Users of our plate washer lift its tray out for cleaning, often in wet gloves. Give them something to lift it by at the front.

The tray is 5 mm thick aluminium with a through-tapped M3 hole, 5 mm behind its front edge. Its underside slides 1 mm above a steel deck, and nothing may scratch that. A plate can sit with its edge 9 mm behind the hole's axis, and it must still go in and out freely. Tray and plate weigh 0.38 kg; allow a 20 N tug. The parts get buffer and disinfectant on them every day. 400 a year, please.

A small mushroom shape lets two gloved fingertips hook under its rim, so the grip doesn't depend on friction. The head is 9.5 mm across and 4 mm thick, on a neck 6 mm in diameter and 6 mm high. That leaves a 1.75 mm ledge all round and room for fingertips above the tray. With a radius of 4.75 mm the head stays more than 4 mm clear of the plate. The rim's lower edge, where the fingertips hook, has a 0.5 mm radius, because a sharp corner there can cut a glove. That still leaves 1.25 mm of flat ledge.

The M3 stud is 4.8 mm long in a 5 mm tray, so it can't reach the deck. A relief under the neck lets the shoulder pull down flat, so that it props the knob against sideways knocks while the stud takes the pull. A 20 N tug sideways at the top of the head, 10 mm up, levers over the shoulder's edge, 3 mm from the axis, and pulls the stud with 20 × 10 / 3 = 67 N. That is only 16 N/mm² in the 2.3 mm relief, and the few turns that engage easily hold it.

It is turned in one piece from stainless 316, which needs no coating that gloves and disinfectant could wear off. Stainless 303 is easier to turn, but the sulphur that makes it so also lets it pit under salty buffer and chlorine disinfectant. On so small a part, at 400 a year, the slower turning of 316 costs little.

The model, in CadQuery:

```python
"""Carrier knob, turned from stainless 316."""

import cadquery as cq

PITCH = {2.5: 0.45, 3: 0.5, 4: 0.7, 5: 0.8, 6: 1.0}
KNOB = (9.5, 4)
KNOB_NECK = (6, 6)
KNOB_RIM_R = 0.5  # under the rim, where gloved fingertips hook


def stud_profile(d, length, relief=1.4):
    """A thread below z = 0 with its chamfer, and a relief under the shoulder."""
    root = d / 2 - 0.7 * PITCH[d]
    return [(0, -length), (root, -length), (d / 2, -length + d / 2 - root), (d / 2, -relief), (root, -relief), (root, 0)]


def head_profile(d, z, height, edge=0.5):
    return [(d / 2, z), (d / 2, z + height - edge), (d / 2 - edge, z + height), (0, z + height)]


KNOB_THREAD = 4.8
KNOB_PROFILE = [*stud_profile(3, KNOB_THREAD), (KNOB_NECK[0] / 2, 0), (KNOB_NECK[0] / 2, KNOB_NECK[1]), *head_profile(KNOB[0], KNOB_NECK[1], KNOB[1])]

result = (
    cq.Workplane("XZ")
    .polyline(KNOB_PROFILE)
    .close()
    .revolve(360, (0, 0), (0, 1))
    .edges("%CIRCLE")
    .edges(cq.selectors.RadiusNthSelector(-1))
    .edges("<Z")
    .fillet(KNOB_RIM_R)
)
```
